Body of a low inspection robot; everything hangs on it. Datum: centre on the ground, z up, nose to -y.
- Four gearmotors on the diagonals: axles at z 50, faces 165 mm out, 35.8 mm flat face, 12 mm boss, six M3 on a 31 mm circle centred 7 mm above the axle.
- Wheels: 100 mm, inner side 186 mm out.
- Battery pan closes it at z 35: M4 at (±66.5, 137) and (±137, ±66.5).
- Camera drum, 60 x 65 mm, on axis y -129, z 70. Its foam-sealed bearing plates start at x ±34, reach up to z 86, and take M2.5 screws through the front at x ±41, z 40, 58, 76.
- Boards at z 87: M3 at (±24, 60), (±24, -52), (±112, ±18.5).
- Upward camera at y 98: M2 on 28 mm square, 15 mm glass.
- Panel fittings of 12 and 22 mm, one SMA socket; side handle, two M4 90 mm apart. Four lamps and the vent have no nuts and screw into M12 x 1 threads in the shell; the three 12 mm fittings at the rear have nuts.
- 30 N on deck; IP54; under 110 mm high; 200 a year.

Gearboxes and bearing plates need true faces on one rigid, tight body. At 200 a year I mill it from a 6061 billet in two set-ups, drill the wall holes in a jig and anodise it. A casting would need a pattern and most of the same machining.

Walls are 4 mm, 5 behind the drum, and the deck 3 mm, with its top at z 97. The corner walls stand 169 mm out, which leaves 17 mm to the wheels for a key. Beside each gearbox the inside corners are R4.5 up to z 66, leaving a 36.8 mm flat for the 35.8 mm face. The R8.5 used higher up would leave 33.5, and the gearbox would ride on the radii. A chamfer behind each boss hole takes an O-ring.

Board pillars are left standing under the deck, with blind threads, so no screw there can leak. The bearing plates seat on the front wall and on a ledge at z 86. The rim is tapered where their seals slide in.

The part in build123d (millimetres):

```python
"""Shell."""

import math
from build123d import *

BLOCK = 144  # centre to the face of each of the four side blocks
BLOCK_HALF = 72
RECESS = 135  # centre to the wall beside a block
STEP_R = 6.5
CORNER_WALL = 169  # centre to the wall that carries a motor
SHELL_Z, EAVE_Z, DECK_Z = 35, 88, 97
BEVEL = DECK_Z - EAVE_Z
EDGE_R, EDGE_BREAK = 0.5, 0.3  # round on the upright outer corners of the side blocks and chamfer round the outside of the rim
WALL, DECK_T = 4, 3
ROOF_Z = DECK_Z - DECK_T
LEDGE_Z, LEDGE_W = 86, 6  # step under the bevel
ROOM_R = 8.5
MOTOR_SEAT_R, MOTOR_SEAT_Z = 4.5, 66  # tighter corners beside each gearbox, up to that height, which leave it a flat as wide as its face
POST_FROM, POST_TO = 53, 62  # where the wall thickens for the battery pan's screws
BAY_FROM, BAY_TO = 65, 74  # the same behind the headlights
NOTCH_HALF, NOTCH_Y, NOTCH_R = 34, -95.5, 2.5
NOTCH_WALL = 5
CHEEK_T = 11
CHEEK_X = NOTCH_HALF + CHEEK_T
LEAD_W, LEAD_ANGLE, LEAD_HALF = 1, 30, 50  # taper on the rim that eases in the seals of the bearing plates, here called cheeks
MOTOR_RING_SEAT = 1.4
CHEEK_SCREWS = [(41, 58 + 18 * k) for k in (-1, 0, 1)]  # x, z
HEADLIGHT_X, HEADLIGHT_Z = 56.5, 57
SIDE_Z = 59  # height of handle and main switch
SWITCH_D, PANEL_D, SMA_HOLE = 22, 12, 6.5
TOP_CAMERA_Y, CAMERA_PAD, CAMERA_BORE = 98, 38, 23
DECK_LAMP_X = 36
REAR_Z = 66
FUSE_X = -41
CHARGE_FUSE_X = 20
JACK_X = 41
POST_SCREW = (66.5, 137)
PILLAR_D = 7
BOARD_Z = 87
MAIN_BOARD_Y = 4
MAIN_PITCH = (112, 48)
RADIO_PITCH = 37
RADIO_X = 112
AXLE_Z = 50
WHEELS = {"front right": (225, -11), "front left": (315, -46), "rear left": (45, 0), "rear right": (135, -33)}  # azimuth, turn
SHAFT_OFFSET = 7
MOTOR_PCD = 31
BOSS_D = 12
MOTOR_HOLES = [(SHAFT_OFFSET + MOTOR_PCD / 2 * math.cos(math.radians(a)), MOTOR_PCD / 2 * math.sin(math.radians(a))) for a in range(30, 360, 60)]
WINDOW_SEAT_D = 15.5
WINDOW_SEAT_Z = 28
WINDOW_HOLE = 13
GLASS_T = 1
CAMERA_PITCH = 28
CAMERA_SPACER = 2
LENS_H = 16
LENS_GAP = 0.2
CAMERA_Z, TOP_CAMERA_Z = (seat - LENS_GAP - LENS_H for seat in (WINDOW_SEAT_Z, DECK_Z - GLASS_T))
CAMERA_PAD_Z = TOP_CAMERA_Z + CAMERA_SPACER
HANDLE_SCREW_X = 45
TAPS = {"tray": (3.3, 10, 7.5), "cheek": (2.05, 6, 4.8), "servo": (1.6, 4.5, 3.8), "camera": (1.6, 6.5, 5.2), "end": (2.5, 8, 6.6), "carrier": (2.5, 6.5, 5), "lid": (2.05, 8.5, 6.5), "plate": (2.5, 7, 5.5)}
CLEAR = {2: 2.4, 2.5: 2.9, 3: 3.4, 4: 4.5}
POINT = math.tan(math.radians(31))  # height of a 118 degree drill point, per mm of radius
BASE = (Align.CENTER, Align.CENTER, Align.MIN)
HANG = (Align.CENTER, Align.CENTER, Align.MAX)


def four(x, y):
    return [(x, y), (-x, y), (-x, -y), (x, -y)]


def quarter_turn(points, turns):
    for _ in range(turns):
        points = [(-p[1], p[0], *p[2:]) for p in points]
    return points


def across(points):
    """A run of corners, followed by its mirror image in x."""
    return [*points, *[(-p[0], *p[1:]) for p in reversed(points)]]


def outline(points):
    """A sketch through corners (x, y) or (x, y, fillet radius)."""
    with BuildSketch() as sketch:
        Polygon(*[p[:2] for p in points], align=None)
        for radius in sorted({p[2] for p in points if len(p) > 2}):
            fillet([sketch.vertices().sort_by_distance((p[0], p[1], 0))[0] for p in points if p[2:] == (radius,)], radius)
    return sketch.sketch


def slab(x0, y0, x1, y1, radius):
    return outline([(x0, y0, radius), (x1, y0, radius), (x1, y1, radius), (x0, y1, radius)])


def turned(profile):
    """A half section (r, z) on the XZ plane, for a revolve about Z."""
    return Plane.XZ * outline(profile)


def drilled(d, depth, thread=0, thread_depth=0, sink=0):
    """The room of a blind hole that runs from z = 0 down, with its thread or countersink and its drill point."""
    mouth = [(sink / 2, 1), (sink / 2, 0), (d / 2, (d - sink) / 2)] if sink else [(thread / 2, 1), (thread / 2, -thread_depth), (d / 2, -thread_depth)] if thread else [(d / 2, 1)]
    with BuildPart() as room:
        revolve(turned([(0, 1), *mouth, (d / 2, -depth), (0, -depth - POINT * d / 2)]), Axis.Z)
    return room.part


def tapped(size, use):
    return drilled(*TAPS[use][:2], size, TAPS[use][2])


def facing(point, way, x=None):
    """A place at point whose z axis points that way."""
    return Location(Plane(point, x_dir=x, z_dir=way))


def radial(azimuth, out):
    """A place on a wheel's axle: z outward, x up."""
    way = Vector(math.cos(math.radians(azimuth)), math.sin(math.radians(azimuth)), 0)
    return facing(way * out + Vector(0, 0, AXLE_Z), way, (0, 0, 1))


def corner_x(wall, inset):
    """Where a wall at that distance from the centre meets the corner wall."""
    return (CORNER_WALL - inset) * math.sqrt(2) - wall


def plan(inset=0):
    """The shell seen from above, drawn in by inset."""
    block, recess, half = BLOCK - inset, RECESS - inset, BLOCK_HALF - inset
    blunt = [EDGE_R - inset] if inset < EDGE_R else []
    side = [(corner_x(recess, inset), recess), (half, recess, STEP_R + inset), (half, block, *blunt)]
    nose = side + [(NOTCH_HALF + inset, block, *blunt), (NOTCH_HALF + inset, -NOTCH_Y - inset, NOTCH_R + inset)]
    return outline([p for k in range(4) for p in quarter_turn(across(nose if k == 2 else side), k)])


def room(corner_r=ROOM_R):
    """The pocket inside the walls; corner_r rounds both ends of each wall that carries a motor."""
    block, recess = BLOCK - WALL, RECESS - WALL
    side, nose = ([(corner_x(recess, WALL), recess, corner_r), (to, recess, WALL), (start, block, ROOM_R)] for start, to in ((POST_FROM, POST_TO), (BAY_FROM, BAY_TO)))
    return outline([p for k in range(4) for p in quarter_turn(across(nose if k == 2 else side), k)])


def attic():
    """The pocket above the ledge; it keeps clear of the bevel."""
    inset = WALL + LEDGE_W
    block, recess, back = BLOCK - inset, RECESS - inset, -NOTCH_Y - inset
    corner = (corner_x(recess, inset), recess, ROOM_R)
    side = [corner, (POST_TO - WALL, recess, WALL), (POST_FROM - WALL, block, ROOM_R)]
    nose = [corner, (CHEEK_X, recess, ROOM_R), (CHEEK_X, back, ROOM_R)]
    return outline([p for k in range(4) for p in quarter_turn(across(nose if k == 2 else side), k)])


def notch_wall():
    return outline([(-CHEEK_X, NOTCH_Y), (CHEEK_X, NOTCH_Y), (CHEEK_X, NOTCH_Y + NOTCH_WALL, 4), (-CHEEK_X, NOTCH_Y + NOTCH_WALL, 4)])


def camera_pad():
    return slab(-CAMERA_PAD / 2, TOP_CAMERA_Y - CAMERA_PAD / 2, CAMERA_PAD / 2, TOP_CAMERA_Y + CAMERA_PAD / 2, 5)


POST_SCREWS = [p for k in (0, 1, 3) for p in quarter_turn(across([POST_SCREW]), k)]
CAMERA_HOLES = four(CAMERA_PITCH / 2, CAMERA_PITCH / 2)
BOARD_PILLARS = [(x, MAIN_BOARD_Y + y) for x, y in four(MAIN_PITCH[1] / 2, MAIN_PITCH[0] / 2)] + four(RADIO_X, RADIO_PITCH / 2)
LEAD_WALLS = [(WALL - BLOCK, 1), (NOTCH_Y, -1)]  # y of the two walls that the cheek seals slide along, and the way they face
LEAD_H = LEAD_W / math.tan(math.radians(LEAD_ANGLE))
front = lambda x, z: facing((x, -BLOCK, z), (0, -1, 0), (1, 0, 0))
rear = lambda x: facing((x, BLOCK, REAR_Z), (0, 1, 0), (0, 0, 1))
right = lambda y: facing((-BLOCK, y, SIDE_Z), (-1, 0, 0), (0, 1, 0))
HEADLIGHTS = [front(side * HEADLIGHT_X, HEADLIGHT_Z) for side in (-1, 1)]
DECK_LAMPS = [Pos(side * DECK_LAMP_X, TOP_CAMERA_Y, DECK_Z) for side in (-1, 1)]
VENT = facing((BLOCK, 0, SIDE_Z), (1, 0, 0), (0, 1, 0))  # lets the sealed shell breathe
REAR_FITTINGS = [rear(x) for x in (FUSE_X, CHARGE_FUSE_X, JACK_X)]
CHEEK_PLACES = [front(side * x, z) for side in (-1, 1) for x, z in CHEEK_SCREWS]
HANDLE_PLACES = [right(side * HANDLE_SCREW_X) for side in (-1, 1)]
AXLE_PLACES = [radial(azimuth, CORNER_WALL) for azimuth, _ in WHEELS.values()]
MOTORS = [place * Pos(0, 0, -WALL) for place in AXLE_PLACES]
MOTOR_SCREW_PLACES = [place * Pos(x, y) for place in AXLE_PLACES for x, y in MOTOR_HOLES]
WALL_HOLES = [  # diameter, places on the outer skin
    (BOSS_D, AXLE_PLACES), (CLEAR[3], MOTOR_SCREW_PLACES), (CLEAR[2.5], CHEEK_PLACES), (CLEAR[4], HANDLE_PLACES),
    (SWITCH_D + 0.2, [right(0)]), (PANEL_D + 0.2, REAR_FITTINGS), (SMA_HOLE, [rear(0)]),
]


def octagon(wall, inset):
    """The corners where four walls at that distance meet the corner walls."""
    return [p for k in range(4) for p in quarter_turn(across([(corner_x(wall, inset), wall)]), k)]


top, far = Plane.XY.offset(DECK_Z), 2 * BLOCK
with BuildPart() as shell:
    extrude(Plane.XY.offset(EAVE_Z) * outline(octagon(BLOCK, 0)), BEVEL, taper=45)
    step = slab(BLOCK_HALF - BEVEL, RECESS - BEVEL, far, far, STEP_R + BEVEL)
    scoops = [Rot(0, 0, 90 * k) * s for k in range(4) for s in (step, slab(-far, RECESS - BEVEL, BEVEL - BLOCK_HALF, far, STEP_R + BEVEL))]
    for scoop in [*scoops, slab(-NOTCH_HALF - BEVEL, -far, NOTCH_HALF + BEVEL, NOTCH_Y + BEVEL, NOTCH_R + BEVEL)]:
        extrude(-(top * scoop).face(), BEVEL, taper=45, mode=Mode.SUBTRACT)
    extrude(Plane.XY.offset(EAVE_Z) * plan(), BEVEL, mode=Mode.INTERSECT)
    extrude(Plane.XY.offset(SHELL_Z) * plan(), EAVE_Z - SHELL_Z)
    chamfer(shell.edges().group_by(Axis.Z)[0], EDGE_BREAK)
    extrude(Plane.XY.offset(SHELL_Z) * room(), LEDGE_Z - SHELL_Z, mode=Mode.SUBTRACT)
    extrude(Plane.XY.offset(SHELL_Z) * room(MOTOR_SEAT_R), MOTOR_SEAT_Z - SHELL_Z, mode=Mode.SUBTRACT)
    extrude(Plane.XY.offset(LEDGE_Z) * attic(), ROOF_Z - LEDGE_Z, mode=Mode.SUBTRACT)
    extrude(Plane.XY.offset(SHELL_Z) * notch_wall(), LEDGE_Z - SHELL_Z)
    with BuildSketch(Plane.XY.offset(SHELL_Z)):
        with Locations(*[(0, y + side * LEAD_W / 2) for y, side in LEAD_WALLS]):
            SlotCenterToCenter(2 * LEAD_HALF, 3 * LEAD_W)
    extrude(amount=LEAD_H, taper=LEAD_ANGLE, mode=Mode.SUBTRACT)
    with Locations(*[facing((x, y, BOARD_Z), (0, 0, -1)) for x, y in BOARD_PILLARS]):
        Cylinder(PILLAR_D / 2, ROOF_Z - BOARD_Z, align=HANG)
        add(tapped(3, "plate"), mode=Mode.SUBTRACT)
    extrude(Plane.XY.offset(CAMERA_PAD_Z) * camera_pad(), ROOF_Z - CAMERA_PAD_Z)
    with Locations((0, TOP_CAMERA_Y, CAMERA_PAD_Z)):
        Cylinder(CAMERA_BORE / 2, ROOF_Z - CAMERA_PAD_Z, align=BASE, mode=Mode.SUBTRACT)
    with Locations((0, TOP_CAMERA_Y, DECK_Z)):
        CounterBoreHole(WINDOW_HOLE / 2, WINDOW_SEAT_D / 2, GLASS_T, DECK_T)
    with Locations(*[facing((x, TOP_CAMERA_Y + y, CAMERA_PAD_Z), (0, 0, -1)) for x, y in CAMERA_HOLES]):
        add(tapped(2, "camera"), mode=Mode.SUBTRACT)
    with Locations(*[facing((x, y, SHELL_Z), (0, 0, -1)) for x, y in POST_SCREWS]):
        add(tapped(4, "tray"), mode=Mode.SUBTRACT)
    for d, places in [*WALL_HOLES, (PANEL_D, [*HEADLIGHTS, *DECK_LAMPS, VENT])]:
        with Locations(*places):
            Cylinder(d / 2, WALL + 1, align=HANG, mode=Mode.SUBTRACT)
    with Locations(*MOTORS):
        Cone(BOSS_D / 2 + MOTOR_RING_SEAT, BOSS_D / 2, MOTOR_RING_SEAT, align=BASE, mode=Mode.SUBTRACT)

result = shell.part
```
